- 8,000 a year, two in each spraying drone.
- Job: steers a 7.3 kg battery as it is lowered by hand into its cradle, and keeps it upright in flight.
- Datum: a point on the cradle's flat inner wall; x level along the wall, y up, z inward.
- Battery: its face lies at z = 14. A vertical rail stands on that face, centred on x = 0, 9 mm wide, with its crest at z = 7. It runs the battery's full height.
- Wall: four M5 bolts come through at x = ±14, y = ±24 and end at z = 12. Their nuts, 8 mm across flats, bear on this piece.
- Load: the battery stands on a connector 70 mm to one side of its middle. In a 3 g landing that gives 7.5 N m on each guide, about the z axis.
- Dust, rain and spray; the rail must slide without grease.

The rail needs a channel with a wide mouth, and the battery's tilt must be held over as long a channel as the bolts allow. I mould it in PA6-GF30, which is stiff and lets the rail slide dry.

The base is 44 × 66 × 3 mm, so four nuts sit flat beside the ribs. Two ribs rise 10 mm from it and stop 1 mm short of the battery's face. They stand 4.9 mm from the middle at their root, which gives the rail about 0.5 mm each side: enough for dirt, little enough to line up a connector. At both ends the channel flares by 2.5 mm a side over 6 mm, so one piece fits either way up.

Over the straight 52 mm, 7.5 N m becomes 144 N at each end. On 15 mm of a 3.4 mm rib, 7 mm up, that is about 35 MPa.

The model, in build123d:

```python
"""Battery guide."""

import math
from build123d import *

CUT = Mode.SUBTRACT
UP = (0, 0, 1)
SIDES = (1, -1)
CLEAR = {2: 2.4, 3: 3.4, 4: 4.5, 5: 5.5, 6: 6.6}  # clearance holes


def cos(degrees):
    return math.cos(math.radians(degrees))


def tan(degrees):
    return math.tan(math.radians(degrees))


def oblong(x0, x1, y0, y1, r=0):
    return [(x1, y0, r), (x1, y1, r), (x0, y1, r), (x0, y0, r)]


CRADLE_IN = 104
BATTERY_X = -173
BATTERY_RAIL = (4.5, 97)
GUIDE_BOLTS, GUIDE_T = [(BATTERY_X + dx, z) for dx in (14, -14) for z in (278, 326)], 3


def path(points, radius=0, close=False):
    """Straights through the points, with an arc at each corner; radius is one figure, or one for each point."""
    points, count = [Vector(p) for p in points], len(points)
    radii, corners = radius if isinstance(radius, list) else [radius] * count, []
    for k, p in enumerate(points):
        if not radii[k] or not close and k in (0, count - 1):
            corners.append((p, None, p))
            continue
        a, b = (p - points[k - 1]).normalized(), (points[(k + 1) % count] - p).normalized()
        half = a.get_angle(b) / 2
        corners.append((p - a * radii[k] * tan(half), p + (b - a).normalized() * radii[k] * (1 / cos(half) - 1), p + b * radii[k] * tan(half)))
    edges = []
    for k, (start, mid, end) in enumerate(corners):
        if mid is not None:
            edges.append(Edge.make_three_point_arc(start, mid, end))
        if (close or k < count - 1) and (corners[(k + 1) % count][0] - end).length > 1e-6:
            edges.append(Edge.make_line(end, corners[(k + 1) % count][0]))
    return Wire(edges)


def outline(points, z=0, grow=0, on=Plane.XY):
    """A sketch from corners (x, y, radius), z above the plane, each side moved outward by grow."""
    if sum(p[0] * q[1] - q[0] * p[1] for p, q in zip(points, [*points[1:], points[0]])) < 0:
        points = points[::-1]
    flat, corners, radii = [Vector(p[0], p[1], z) for p in points], [], []
    for k, p in enumerate(flat):
        a, b = (p - flat[k - 1]).normalized(), (flat[(k + 1) % len(flat)] - p).normalized()
        corners.append(on.from_local_coords(p + (a + b).cross(Vector(UP)) * grow / (1 + a.dot(b))))
        radii.append(max(points[k][2] + math.copysign(1, a.cross(b).Z) * grow, 0.5) if points[k][2:] and points[k][2] else 0)
    return Face(path(corners, radii, close=True))


def drafted(points, z0, z1, draft=1, grow=0, on=Plane.XY):
    """The two sketches of a wall that narrows by its draft from z0 to z1."""
    return [outline(points, z0, grow, on), outline(points, z1, grow - abs(z1 - z0) * tan(draft), on)]


def pegs(spots, d, z0, z1, draft=0.5, on=Plane.XY):
    """Round bosses or core pins, d across at z0."""
    def one(x, y):
        foot = Plane(on.from_local_coords((x, y, z0)), x_dir=on.x_dir, z_dir=on.z_dir * math.copysign(1, z1 - z0))
        return Solid.make_cone(d / 2, d / 2 - abs(z1 - z0) * tan(draft), abs(z1 - z0), foot) if draft else Solid.make_cylinder(d / 2, abs(z1 - z0), foot)
    return [one(*spot[:2]) for spot in spots]


GUIDE_MID = sum(z for _, z in GUIDE_BOLTS) / 4

gap, reach = BATTERY_RAIL[0] + 0.4, CRADLE_IN - 91
with BuildPart() as guide:
    loft(drafted(oblong(-22, 22, -33, 33, 5), 0, GUIDE_T, 1))
    for s in SIDES:
        loft(drafted([(s * x, y) for x, y in ((gap, -26), (gap + 2.5, -32), (gap + 3.4, -32), (gap + 3.4, 32), (gap + 2.5, 32), (gap, 26))], GUIDE_T, reach, 0.8))
    add(pegs([(x - BATTERY_X, z - GUIDE_MID) for x, z in GUIDE_BOLTS], CLEAR[5], 0, GUIDE_T, 0), mode=CUT)

result = guide.part
```
